An O-ring seals a water tube where it leaves a vacuum pump. This loose ring keeps the O-ring in its place.
- Tube: 12.7 mm copper, nickel plated. It swings 0.7° about the O-ring as the pump heats, and must not be scratched or pinched.
- Housing: bore 18.1 mm, 8 deep from its end face, with a chamfer to 19.1 at the mouth. The end face is flat out to 22 mm.
- The O-ring needs 4.8 mm of the bore's length, whatever force is used on the nut.
- A nut with an M24 × 1.5 thread and a 14 mm hole pushes from outside.
- Taken out by hand at each yearly service.
- Two per pump, 300 a year.

Squeeze must not depend on how hard someone turns the nut, so this ring has a positive stop. A nose 3.2 mm long enters the bore and leaves exactly 8 − 3.2 = 4.8 mm for the O-ring. Then a collar, 21.5 mm across and 3 thick, lands on the housing's end. The collar is small enough to pass inside the nut's thread.

The nose is 17.9 mm, 0.1 a side in the bore, so it slides in by hand. The 13.25 mm hole leaves 0.275 mm round the tube. At 0.7° the tube moves about 0.1 mm at the far end of the ring, so the two don't touch.

Brass is kind to the plated tube and doesn't rust to the housing. It turns quickly from bar: nose and collar in one chucking, then drilled and parted off.

The model, in FreeCAD:

```python
"""Gland follower."""

import FreeCAD as App
import Part
from FreeCAD import Vector

GLAND_L = 35
GLAND_SEAT = 27
GLAND_BORE = 18.1
GLAND_GROOVE = 4.8
FOLLOWER_COLLAR, TUBE_HOLE = (21.5, 3), 13.25  # the collar stops on the body's end
DOWN = Vector(0, 0, -1)
FOLLOWER_D = GLAND_BORE - 0.2
FOLLOWER_NOSE = GLAND_L - GLAND_SEAT - GLAND_GROOVE

collar = Part.makeCylinder(FOLLOWER_COLLAR[0] / 2, FOLLOWER_COLLAR[1])
nose = Part.makeCylinder(FOLLOWER_D / 2, FOLLOWER_NOSE, Vector(0, 0, 0), DOWN)
hole = Part.makeCylinder(
    TUBE_HOLE / 2, FOLLOWER_NOSE + FOLLOWER_COLLAR[1] + 2, Vector(0, 0, -FOLLOWER_NOSE - 1)
)
piece = collar.fuse(nose).cut(hole).removeSplitter()

result = piece
Part.show(result)
```
